- Back of a ring light: cools the LED board and closes the driver box. Datum: ring axis, underside z = 0.
- Cover below: ring 130 outside, 69 bore, with a box 60 wide out to x = -100.5. Its rim rises to z = 1.2. Sponge gaskets, 1.5 mm thick, lie in 1 mm steps along its outer and inner walls and seal against this piece.
- Cover threads: M3 on radius 41.3 at 45° and every 90°; M3 at (-82, ±25.75); M5 at (-92.75 and -71.25, ±25.75).
- A flat bracket foot, x = -100.5 to -66.5, lies on top over the last six.
- LED board: held at z = 0 by eight M2.5 x 6 screws through its 1.6 mm, on radius 57 at ±16.9° from each axis. Its 1.5 mm thermal pad wants a fifth of squeeze.
- A sensor's 38 mm cap is unscrewed by hand through the bore; it hangs down to z = 14. The lens behind it is then set by hand with this light on, which can be dimmed to a tenth.
- Heat 14 W, air 40 °C, hosed down.
- A hand presses 100 N on top at x = 50.
- 200 a year.

Heat, sealing and strength all meet in this piece, so it is milled from aluminium 6061-T6 plate and anodised black.

The underside has a 1.2 mm recess for the cover's rim. Its floor squeezes the gaskets by a third. Eight 5 mm posts stay at full height in it: the board clamps on them, and the pad is left at 1.2 mm.

Thirty-two slots, each as wide as a 5 mm cutter, make the fins. Their flanks add about 13,800 mm² to a ring of 10,500 mm². At this count every LED screw falls under a fin, so its hole can be 7 mm deep although the slots' floors lie at z = 3. The four cover screws fall in slots, where 6.5 mm recesses take their heads.

The total height of 10 stays 4 mm below the sensor's cap. The 66 mm bore leaves 14 mm round that cap for fingers. They can touch hot metal there: sink and cover have some 50,000 mm² in the air, so at about 10 W/m²K the 14 W lift them 28 K, to about 68 °C, and metal burns skin in ten seconds from about 55 °C. This piece has no room for a warning: its rim is 4 mm high, slots cut up its top, and the foot hides its tongue. A 15 mm hot-surface label on the cover's side is therefore asked of the cover's designer. The lens is set with the light on, so the setting instructions have it dimmed to a tenth twenty minutes before a hand goes in: 1.4 W lift the metal only 3 K, to about 43 °C, and the some 360 g of sink and cover, with a time constant of about 11 minutes, are below 50 °C by then.

The tongue over the box is 4 mm thick at its rim and 2.8 mm inside the recess. Its two M3 holes are countersunk, so the foot lies flat over them.

The part in CadQuery (millimetres):

```python
"""Heat sink."""

import math
import cadquery as cq

M25, M3, M5 = 2.5, 3, 5
CLEAR = {M25: 2.9, M3: 3.4, M5: 5.5}
SUNK_HEAD_D = 6.72
SUNK_BELOW = 0.1
BOARD_TAP = 7
PLAY = 0.2  # a side, round loose pieces
LEAD_IN = 0.3  # the chamfer at the recess's mouth
RING_D = 130
RING_BORE = 69
REGISTER = 1.2  # the cover enters the heat sink
BOX_END = -100.5
BOX_CORNER = 2.6
BOX_BLEND = 5
EAR_W = 60
COVER_SCREW_R, COVER_SCREW_TURN = 41.3, 45
FOOT_SCREW_X, FOOT_SCREW_PITCH = -82, (21.5, 51.5)
SINK_D, SINK_BORE, SINK_H = 133, 66, 10
TONGUE_END, TONGUE_W, TONGUE_T, TONGUE_CORNER, TONGUE_EDGE = -102, 62.5, 4, 3, 1.5
SLOTS, SLOT_W, SLOT_Z = 32, 5, 3
FIN_LEAN, FIN_INNER_EDGE = 30, 4
RECESS_D = 6.5
REGISTER_R = 1.6
LED_POST_D = 5
LED_SCREW_R, LED_SCREW_TURN = 57, 1.5 * 360 / SLOTS  # under a fin


def ring_of(radius, count, turn=0):
    angles = [math.radians(turn + 360 * k / count) for k in range(count)]
    return [(radius * math.cos(a), radius * math.sin(a)) for a in angles]


def corners(pitch, x=0):
    return [(x + i * pitch[0] / 2, j * pitch[1] / 2) for i, j in ((-1, -1), (1, -1), (1, 1), (-1, 1))]


COVER_SCREWS = ring_of(COVER_SCREW_R, 4, COVER_SCREW_TURN)
FOOT_SCREWS = corners(FOOT_SCREW_PITCH, FOOT_SCREW_X)
LID_SCREWS = [(FOOT_SCREW_X, side * FOOT_SCREW_PITCH[1] / 2) for side in (-1, 1)]  # keep the light shut when it is off the bracket
LED_SCREWS = ring_of(LED_SCREW_R, 4, LED_SCREW_TURN) + ring_of(LED_SCREW_R, 4, -LED_SCREW_TURN)
FIN_OUTER_EDGE = (SINK_H - TONGUE_T) * math.tan(math.radians(FIN_LEAN))


def keyhole(height, diameter, width, end, blend, bevel, radius=0):
    """The ring with the driver box on its -x side; the box's corners are bevelled, or bevelled and rounded."""
    box = cq.Workplane("XY").center(end / 2, 0).rect(-end, width).extrude(height)
    body = cq.Workplane("XY").circle(diameter / 2).extrude(height).union(box)
    body = body.edges("|Z").filter(lambda e: end + 1 < e.Center().x < -1).fillet(blend)
    body = body.edges("|Z").edges("<X").chamfer(bevel)
    if radius:
        body = body.edges("|Z").filter(lambda e: e.Center().x < end + bevel + 0.01).fillet(radius)
    return body


def register():
    return (
        keyhole(REGISTER, RING_D + 2 * PLAY, EAR_W + 2 * PLAY, BOX_END - PLAY, BOX_BLEND - PLAY, BOX_CORNER, REGISTER_R)
        .cut(cq.Workplane("XY").circle(RING_BORE / 2 - PLAY).extrude(REGISTER))
        .cut(cq.Workplane("XY").pushPoints(LED_SCREWS).circle(LED_POST_D / 2).extrude(REGISTER))
    )


inner, outer = SINK_BORE / 2, SINK_D / 2

# the bevel along the tongue's end
tongue_bevel = (
    cq.Workplane("XZ")
    .polyline([(TONGUE_END, TONGUE_T - TONGUE_EDGE), (TONGUE_END + TONGUE_EDGE, TONGUE_T), (TONGUE_END, TONGUE_T)])
    .close()
    .extrude(TONGUE_W, both=True)
)

# the section of the fins
fins = (
    cq.Workplane("XZ")
    .polyline([
        (inner, TONGUE_T),
        (outer, TONGUE_T),
        (outer - FIN_OUTER_EDGE, SINK_H),
        (inner + FIN_INNER_EDGE, SINK_H),
        (inner, SINK_H - FIN_INNER_EDGE),
    ])
    .close()
    .revolve(360, (0, 0), (0, 1))
)

slots = (
    cq.Workplane("XY", origin=(0, 0, SLOT_Z))
    .polarArray((inner + outer) / 2, 0, 360, SLOTS)
    .slot2D(outer - inner + SLOT_W, SLOT_W)
    .extrude(SINK_H)
)
recesses = cq.Workplane("XY", origin=(0, 0, SLOT_Z)).pushPoints(COVER_SCREWS).circle(RECESS_D / 2).extrude(SINK_H)

sink = (
    keyhole(TONGUE_T, SINK_D, TONGUE_W, TONGUE_END, BOX_BLEND, TONGUE_CORNER)
    .cut(tongue_bevel)
    .union(fins)
    .cut(cq.Workplane("XY").circle(inner).extrude(SINK_H))
    .cut(slots)
    .cut(recesses)
    .cut(register())
)

outer_rim, inner_rim = sorted(sink.faces("<Z").vals(), key=lambda f: f.Area(), reverse=True)[:2]
sink = sink.newObject(outer_rim.innerWires()[0].Edges() + inner_rim.outerWire().Edges()).chamfer(LEAD_IN)

sink = (
    sink.copyWorkplane(cq.Workplane("XY", origin=(0, 0, TONGUE_T)))
    .pushPoints(COVER_SCREWS)
    .hole(CLEAR[M3])
    .pushPoints(FOOT_SCREWS)
    .hole(CLEAR[M5])
    .pushPoints(LID_SCREWS)
    .cskHole(CLEAR[M3], SUNK_HEAD_D + 2 * SUNK_BELOW, 90)
    .cut(cq.Workplane("XY").pushPoints(LED_SCREWS).circle(M25 / 2).extrude(BOARD_TAP))
)

result = sink
```
